A guitar string winds onto this shaft, in a slot through the wooden head. Twelve per guitar, 72,000 a year.

Datum: the head's edge, mm inward unless stated.
- It turns in a hole 6.3 across and 25 deep. The slot crosses this hole from 8 to 20, and the string pulls at 14.
- A steel plate 1.5 thick lies on the edge, with a 4.7 hole for the shaft.
- Outside the plate sits the wheel that turns it: 6.1 long, hub 6.8 across, bore made to suit. The wheel must come off for assembly.
- The shaft is held endwise by the plate, with 0.2 of play.
- Strings are up to 1.2 thick and must not slip.
- Pull 125 N; torque 0.45 Nm.
- Lightly greased, indoors.

Wood on both sides of the slot carries the string, so the shaft is a short beam and not a cantilever. It is 6 mm across and 24 long inside the head. Over the 12 mm slot, 125 N bends it by 375 Nmm, which is at most 36 MPa even at the 1.8 mm cross hole. That hole takes the string's end, so the first turns lock it.

At the edge the shaft steps down to 4.5 mm. The shoulder stays under the plate and the wheel sits above it, 1.7 mm from the shoulder, which gives the 0.2 mm of play.

Two flats, 3.7 mm apart, drive the wheel; torsion there stays under 60 MPa. The flats end flush with the wheel. An M2.5 screw in the shaft's end therefore seats on steel, and tightening it cannot take away the play.

Free-cutting steel is turned from bar, milled, cross-drilled, tumbled to take off burrs that would cut strings, and blacked.

The part in FreeCAD (millimetres):

```python
"""Roller. The head's edge is at Z = 0 and Z points outward, so the brief's inward sizes are negative here."""

import FreeCAD as App
import Part
from FreeCAD import Vector

WHEEL_SCREW = (2.5, 5)
SLOT_IN = 14
PLATE_T = 1.5
FACE_W = 3.4
HUB_H = 2.7
END_PLAY = 0.2
ROLLER_D = 6
ROLLER_L = 24
STRING_HOLE = 1.8
SPIGOT_D = 4.5
SPIGOT_AF = 3.7
SPIGOT_L = HUB_H + FACE_W
WHEEL_THREAD_L, WHEEL_TAP_DRILL, WHEEL_DRILL_L = 6, 2.05, 7.5
BREAK = 0.3  # chamfer on the inner end

seat = PLATE_T + END_PLAY
top = Vector(0, 0, seat + SPIGOT_L)
inward = Vector(0, 0, -1)

spigot = Part.makeCylinder(SPIGOT_D / 2, SPIGOT_L, Vector(0, 0, seat)).common(
    Part.makeBox(
        2 * SPIGOT_D, SPIGOT_AF, 4 * SPIGOT_L,
        Vector(-SPIGOT_D, -SPIGOT_AF / 2, -2 * SPIGOT_L),
    )
)

string_hole = Part.makeCylinder(
    STRING_HOLE / 2, 2 * ROLLER_D, Vector(0, -ROLLER_D, -SLOT_IN), Vector(0, 1, 0)
)

roller = Part.makeCylinder(ROLLER_D / 2, ROLLER_L, Vector(0, 0, -ROLLER_L))
inner_edges = [e for e in roller.Edges if e.CenterOfMass.z < -ROLLER_L + 0.01]
roller = roller.makeChamfer(BREAK, inner_edges)

body = roller.fuse(Part.makeCylinder(SPIGOT_D / 2, seat)).fuse(spigot).removeSplitter()

thread_hole = Part.makeCylinder(WHEEL_SCREW[0] / 2, WHEEL_THREAD_L, top, inward)
tap_hole = Part.makeCylinder(WHEEL_TAP_DRILL / 2, WHEEL_DRILL_L, top, inward)

result = body.cut(thread_hole).cut(tap_hole).cut(string_hole)
Part.show(result)
```
